This is the left-hand long side member of a folding deck chair's back frame. It runs from the front foot to the head. Positions are along its centre line from the main pivot, positive towards the head.

- Main pivot at 0: 8 mm barrel, 1,090 N; 90 degree bolt head, 13.4 mm across, flush outside.
- Prop pivot at 440: 8 mm barrel, its 15 × 2 mm head sunk in the inner face, underside 18.2 mm from the outer face.
- Two cross bars, 40 × 20 mm with 4 mm edge radii, at 709 and 765, wide side along the rail, entering 15 mm.
- A stretcher across the rear edge at −312: two 3.5 mm screws at ±9 mm, entering 20 mm.
- The pivot stands 292, 259 or 222 mm above the floor with the rail at 42, 36 or 30 degrees.
- A bar sweeps past the head end; stay below 848.
- The foot pushes up 517 N, 365 mm ahead of the pivot; proof load 1.45 times that.
- Outdoors; 2,000 a year.

The foot load sets the section: 517 N × 365 mm = 189 N m at the main pivot. Beech 40 mm deep and 22 mm thick sees 34 MPa there, and 49 MPa at proof, against about 65 MPa when damp.

I saw it from planed stock to 1,288 mm and rout the rest. The head end stops at 839, clear of the sweeping bar. The foot is cut at 35 degrees, within 7 degrees of the floor in all three positions, and its corners are rounded 5 mm.

The bars go into blind mortises 15 mm deep with 0.2 mm of glue play, which leaves 7 mm of wood outside. Pivot holes are 8.2 mm, with a 13.5 mm countersink outside at the main pivot. At the prop pivot a recess 16 mm across and 4.5 mm deep leaves 0.7 mm under the barrel's head, so the wood can swell without being clamped. Pilot holes of 2.5 mm take the stretcher's screws. Long edges are rounded 4 mm so that varnish holds on them.

CAD program (OpenSCAD, mm):

```openscad
/* Back rail left. */

$fn = 96;

RAIL_W = 40;
RAIL_T = 22;
BAR_W = 40;
BAR_T = 20;
EDGE_R = 4;
CORNER_R = 5;
MORTISE_DEPTH = 15;  // the bars go in at their full section and seat on the mortises' floors
GLUE_PLAY = 0.2;
MORTISE_W = BAR_W + GLUE_PLAY;
MORTISE_T = BAR_T + GLUE_PLAY;
MORTISE_R = EDGE_R + GLUE_PLAY / 2;
SLOT = 16;  // between the paired bars that hold the sling
PAIR = [for (side = [-1, 1]) side * (SLOT + BAR_W) / 2];
BACK_FOOT = 449;
BACK_HEAD = 839;
PROP_PIVOT = 440;
TOE = 11;
FOOT_BEVEL = 35;
HEAD_SLOT = 737;
HEAD_MORTISES = [for (x = PAIR) [HEAD_SLOT + x, 0]];
STRETCHER_AT = -312;
PILOT_D = 2.5;
PILOT_DEPTH = 24;
SCREW_ROW = [-9, 9];
BOLT_SINK = 13.5;
PIVOT_HOLE = 8.2;
RECESS_D = 16;
RECESS_DEPTH = 4.5;
INNER = RAIL_T / 2;
OUTER = -RAIL_T / 2;
eps = 0.01;

// The corners of a rail's two ends, clockwise.
function rail_ends(start, end, bevelled = false) =
    let (
        h = RAIL_W / 2,
        foot = bevelled
            ? [[start + (RAIL_W - TOE) / tan(FOOT_BEVEL), -h], [start, h - TOE]]
            : [[start, -h]]
    )
    concat(foot, [[start, h], [end, h], [end, -h]]);

BACK_ENDS = rail_ends(-BACK_FOOT, BACK_HEAD, bevelled = true);

module rail_blank(ends) {
    hull()
        for (a = [0 : 360 / $fn : 90])
            linear_extrude(height = RAIL_T - 2 * EDGE_R * (1 - sin(a)), center = true)
                offset(r = CORNER_R - EDGE_R * (1 - cos(a)))
                    offset(delta = -CORNER_R)
                        polygon(ends);
}

module mortises() {
    for (p = HEAD_MORTISES)
        translate([p[0], p[1], INNER - MORTISE_DEPTH])
            linear_extrude(height = MORTISE_DEPTH + eps)
                offset(r = MORTISE_R)
                    square([MORTISE_W - 2 * MORTISE_R, MORTISE_T - 2 * MORTISE_R], center = true);
}

module pivot_hole() {
    cylinder(d = PIVOT_HOLE, h = RAIL_T + 2 * eps, center = true);
}

module countersunk_hole() {
    pivot_hole();
    translate([0, 0, OUTER - eps])
        cylinder(r1 = BOLT_SINK / 2 + eps, r2 = 0, h = BOLT_SINK / 2 + eps);
}

module recessed_hole() {
    pivot_hole();
    translate([0, 0, INNER - RECESS_DEPTH])
        cylinder(d = RECESS_D, h = RECESS_DEPTH + eps);
}

module pilot_holes() {
    for (x = SCREW_ROW)
        translate([STRETCHER_AT + x, -RAIL_W / 2 - eps, 0])
            rotate([-90, 0, 0])
                cylinder(d = PILOT_D, h = PILOT_DEPTH + eps);
}

module rail() {
    difference() {
        rail_blank(BACK_ENDS);
        mortises();
        countersunk_hole();
        translate([PROP_PIVOT, 0, 0])
            recessed_hole();
        pilot_holes();
    }
}

rail();
```
